A crawler's camera stands on parallel links that fold forward from upright to 75°. On the right side this part carries two of them and holds the chosen height.

Datum: the rear pivot, 26 mm above the deck. The front pivot is 80 ahead at the same height. Both are shoulder bolts with M6 threads; the links turn against the part's outer face, 45 mm from the crawler's centreline, and springs clamp them there with 1,160 N each.

A 5 mm spring-loaded pin in the rear link, 45 mm from its pivot, must lock the lift every 10° from upright to 70°. The folded camera loads the lift with 10 N m.

The deck has M6 threads 6 and 76 mm ahead of the datum, 22 from the centreline. Nothing may cross the centreline. Outdoor use, wet; 30 a year.

An angle does both jobs: an upright wall for the pivots and a foot for the deck. I cut it by laser from 4 mm S235, fold it once and plate it with zinc. Steel suits the pin holes, which are used at every job.

If the pin alone held the camera, it would press with 10 / 0.045 = 222 N, or 11 MPa on the hole's edge. Eight holes of 5.2 mm lie on the 45 mm arc. At 10° they are 7.8 apart and leave 2.6 mm of metal between them.

The highest hole is 71 mm above the deck, so the wall is 80 high and keeps 6 mm over it. It is 102 long, which leaves 11 mm beyond each pivot. Pivot holes are 6.1, close on the M6 threads.

The foot reaches 35 mm inward, clear of the centreline by 10. Its bend has an inside radius of 4, well away from the bolt heads.

The part in FreeCAD (millimetres):

```python
"""Lift bracket right. The origin lies on the deck's top, on the crawler's centreline,
42 ahead of the rear pivot and 26 below it. -Y is forward, Z is up, and the part stands on the -X side."""

import math
import FreeCAD as App
import Part
from FreeCAD import Vector

X = Vector(1, 0, 0)
NZ = Vector(0, 0, -1)
CLEAR = {2: 2.4, 2.5: 2.9, 3: 3.4, 4: 4.5, 5: 5.5, 6: 6.6, 8: 9}  # ISO 273, medium

DRIVE_Z = 198
HULL_TOP = 244 - DRIVE_Z
DECK_Z = DRIVE_Z + HULL_TOP
DECK_T = 6
BRACKET_SCREWS = [(-22, y) for y in (-34, 36)]
PIVOT_Y = (-38, 42)
PIVOT_Z = 276
BRACKET_X, BRACKET_T, BRACKET_R, BRACKET_Y, BRACKET_H, BRACKET_CORNER, BRACKET_TOE = 45, 4, 4, (-49, 53), 80, 6, 10
BRACKET_Z = DECK_Z + DECK_T
INDEX_R, INDEX_ANGLES, INDEX_D = 45, range(0, 71, 10), 5.2


def edges_at(shape, points):
    """The edges whose centres lie at the points."""
    return [e for e in shape.Edges if any(e.CenterOfMass.distanceToPoint(p) < 0.001 for p in points)]


def drill(shape, at, along, d, depth):
    """Cuts holes."""
    return shape.cut(Part.makeCompound([Part.makeCylinder(d / 2, depth, p, along) for p in at]))


width = BRACKET_X - BRACKET_TOE
length = BRACKET_Y[1] - BRACKET_Y[0]
middle = (BRACKET_Y[0] + BRACKET_Y[1]) / 2

bracket = Part.makeBox(width, length, BRACKET_H, Vector(-BRACKET_X, BRACKET_Y[0], 0))
bracket = bracket.cut(Part.makeBox(width, length, BRACKET_H, Vector(BRACKET_T - BRACKET_X, BRACKET_Y[0], BRACKET_T)))

# the bend
for inset, r in ((0, BRACKET_R + BRACKET_T), (BRACKET_T, BRACKET_R)):
    bracket = bracket.makeFillet(r, edges_at(bracket, [Vector(inset - BRACKET_X, middle, inset)]))

# the corners of the wall's top and of the floor's toe
ends = [Vector(BRACKET_T / 2 - BRACKET_X, y, BRACKET_H) for y in BRACKET_Y]
ends += [Vector(-BRACKET_TOE, y, BRACKET_T / 2) for y in BRACKET_Y]
bracket = bracket.makeFillet(BRACKET_CORNER, edges_at(bracket, ends))

# deck screws
bracket = drill(bracket, [Vector(x, y, BRACKET_T) for x, y in BRACKET_SCREWS], NZ, CLEAR[6], BRACKET_T)

# pivots
bracket = drill(bracket, [Vector(-BRACKET_X, y, PIVOT_Z - BRACKET_Z) for y in PIVOT_Y], X, 6.1, BRACKET_T)

# index holes
index = [Vector(-BRACKET_X,
                PIVOT_Y[1] - INDEX_R * math.sin(math.radians(a)),
                PIVOT_Z - BRACKET_Z + INDEX_R * math.cos(math.radians(a))) for a in INDEX_ANGLES]
bracket = drill(bracket, index, X, INDEX_D, BRACKET_T)

result = bracket
Part.show(result)
```
